The battery in our walking robot's tail pulls its weight back by 133 g mm about the middle hip. We want a counterweight in the head that gives back at least 110 g mm.

It sits on a bent 1 mm wire stay. With y measured forward from the middle hip and z from the stay's centreline toward the belly, the stay runs straight across at y = 24.3 between x = ±8.3. From there it slants back at 45° to x = ±12.3, y = 20.3.

The room is 22 mm wide, from y = 17.5 to 28 and from z = 0 to 4.7, where the skid rails must touch the ground first. The block must not turn or shift on the stay when the robot is knocked. It is seen from below and should be dark. Ten a year.

At about 22 mm ahead of the hip, 110 g mm takes 5 g. Aluminium of this size would weigh only 1.9 g, so the block is solid mild steel: 20.4 × 8.2 × 4.4 mm, about 715 mm³ after the cuts, or 5.6 g. Centred at y = 22.3 it gives 125 g mm. The belly face stays 0.3 mm short of the rails.

The stay does the locating. A groove 1.1 mm wide and 0.55 mm deep in the face at z = 0 follows it across the block and out along both slants. A straight groove would let the block slide sideways and roll about the wire. The slants stop the slide, and the roll in one direction. The groove is open at the top when the robot stands, so the block hangs from the stay by its glue, which also stops the roll the other way. With 0.05 mm a side there is room for epoxy; the groove is kept free of paint, so that the epoxy grips bare steel.

It is milled from flat bar in two set-ups. The upright corners have a 1.2 mm radius and the belly edges a 0.3 mm chamfer, so that the dark paint does not chip at once.

The part in CadQuery (millimetres):

```python
"""Head block. Of solid steel, it balances the cell, so that the weight stays inside each tripod.

The origin is the middle of the grooved face, 22.3 ahead of the middle hip; y points forward and z to the belly.
"""

from math import radians, sqrt, tan
import cadquery as cq

FRAME_WIRE = 1.0
SOLDER_GAP = 0.05  # room for solder or glue on each side of the wire
FRAME_X = 12.3
FRONT_POST_Y = 17.3
CHIN_Y, CHIN_CORNER, CHIN_BEND = 24.3, 4, 1.5
KNOT_STOP = FRAME_WIRE / 2 + SOLDER_GAP  # from a front post's centre line to the stay's end
HEAD_W, HEAD_L, HEAD_H, HEAD_Y, HEAD_R, HEAD_EDGE = 20.4, 8.2, 4.4, 22.3, 1.2, 0.3

GROOVE_W, GROOVE_DEPTH = FRAME_WIRE + 2 * SOLDER_GAP, FRAME_WIRE / 2 + SOLDER_GAP


def head_groove():
    """The chin stay's centre line, in the head block's frame.

    Its slanted corners lie in the head block's groove, so that the block, once glued, can neither turn nor slide on it.
    """
    start_y = FRONT_POST_Y + KNOT_STOP
    side_y = CHIN_Y - CHIN_CORNER
    front_x = FRAME_X - CHIN_CORNER
    back = CHIN_BEND * tan(radians(45 / 2))  # from a corner to the ends of its bend
    slant = back / sqrt(2)
    return (
        cq.Workplane("XY", origin=(0, -HEAD_Y, 0))
        .moveTo(FRAME_X, start_y)
        .lineTo(FRAME_X, side_y - back)
        .tangentArcPoint((FRAME_X - slant, side_y + slant), relative=False)
        .lineTo(front_x + slant, CHIN_Y - slant)
        .tangentArcPoint((front_x - back, CHIN_Y), relative=False)
        .lineTo(-front_x + back, CHIN_Y)
        .tangentArcPoint((-front_x - slant, CHIN_Y - slant), relative=False)
        .lineTo(-FRAME_X + slant, side_y + slant)
        .tangentArcPoint((-FRAME_X, side_y - back), relative=False)
        .lineTo(-FRAME_X, start_y)
        .wire()
    )


groove = (
    cq.Workplane("XZ", origin=(FRAME_X, FRONT_POST_Y + KNOT_STOP - HEAD_Y, 0))
    .rect(GROOVE_W, 2 * GROOVE_DEPTH)
    .sweep(head_groove())
)
block = (
    cq.Workplane("XY")
    .box(HEAD_W, HEAD_L, HEAD_H, centered=(True, True, False))
    .edges("|Z")
    .fillet(HEAD_R)
    .faces(">Z")
    .chamfer(HEAD_EDGE)
    .cut(groove)
)

result = block
```
